- A sheet of filter medium is pleated and closed into a ring. Its two ends stand side by side, and this part must stop dirty oil from slipping between them.
- Datum: the pack's axis and lower end. The pack is 834 mm high and 149 mm outside.
- The two facing surfaces are about 1.0 mm apart at the outside and narrow to about 0.75 mm at the inner folds, 17 mm further in.
- Both end faces of the pack are sealed into caps afterwards.
- Nothing may stand proud of the pack's outside, where a band is wound.
- Pressure difference: up to 15 bar, pushing inwards.
- Gear oil, -20 to +90 °C. 1,500 a year.

The gap is narrow, long and slightly tapered, so I fill it with a paste that sets. Epoxy between the two ends takes up their exact shape and bonds to both faces. It must be a non-sag grade, spread 8 mm wide along one end before the other is closed on it: the gap is open at the inner folds, and a poured liquid would run through.

The strip runs the full 834 mm, so its ends finish inside the caps' seals and leave no path round them. It starts 0.05 mm inside the pack's outside, which keeps it clear of the band, and reaches 8 mm inwards. That is about half the depth of the pleat, so the inner half stays free to pass oil.

Eight millimetres is ample for the load. At 15 bar, a 1 mm wide strip is pushed in with 1.5 N per millimetre of length. Two bonded faces of 8 mm carry that at 1.5 / 16 = 0.09 MPa.

The model, in CadQuery:

```python
"""Main seam."""

from math import asin, atan2, cos, degrees, radians, sin
import cadquery as cq

COLLAR_H = 21
JOINT_Z = 852  # top of the pack's upper cap, from the filter's lower end
FLOOR = 3
CHANNEL_H = 8
TUBE_D = 112
MAIN_D, MAIN_PLEATS = 149, 132
MEDIUM, FOLD_R = 0.5, 0.5  # all layers of a pack as one ply
ROOT_D = TUBE_D + 1
POT_UNDER = 1
SEAM_W = 8
SEAM_INSET = 0.05
COLLAR_Z = JOINT_Z - COLLAR_H
MAIN_TUBE_H = COLLAR_Z + CHANNEL_H - FLOOR
MAIN_H = MAIN_TUBE_H - 2 * POT_UNDER


def polar(r, angle):
    return cq.Vector(r * cos(radians(angle)), r * sin(radians(angle)), 0)


def flank(d, pleats, side):
    """Tip and root end of the first flank, on its dirty face (side 1) or its clean face (-1)."""
    tip = cq.Vector(d / 2 - FOLD_R - MEDIUM, 0, 0)
    root = polar(ROOT_D / 2 + FOLD_R + MEDIUM, 180 / pleats)
    run = tip - root
    lean = degrees(asin((2 * FOLD_R + MEDIUM) / run.Length))
    normal = polar(1, degrees(atan2(run.y, run.x)) + 90 + lean)
    return tip + normal * (FOLD_R + MEDIUM * (1 + side) / 2), root - normal * (FOLD_R + MEDIUM * (1 - side) / 2)


def seam_edge(d, pleats, side, inset=0):
    """The first flank runs on straight to the pack's outside; a point on it, inset from there."""
    tip, root = flank(d, pleats, side)
    return tip + (tip - root) * ((d / 2 - SEAM_INSET - inset - tip.x) / (tip.x - root.x))


def mirrored(point):
    return cq.Vector(point.x, -point.y, 0)


def seam_section(d, pleats):
    tip, foot = seam_edge(d, pleats, -1), seam_edge(d, pleats, -1, SEAM_W)
    return cq.Workplane("XY").polyline([tip, foot, mirrored(foot), mirrored(tip)]).close()


section = seam_section(MAIN_D, MAIN_PLEATS)
height = MAIN_H

result = section.extrude(height)
```
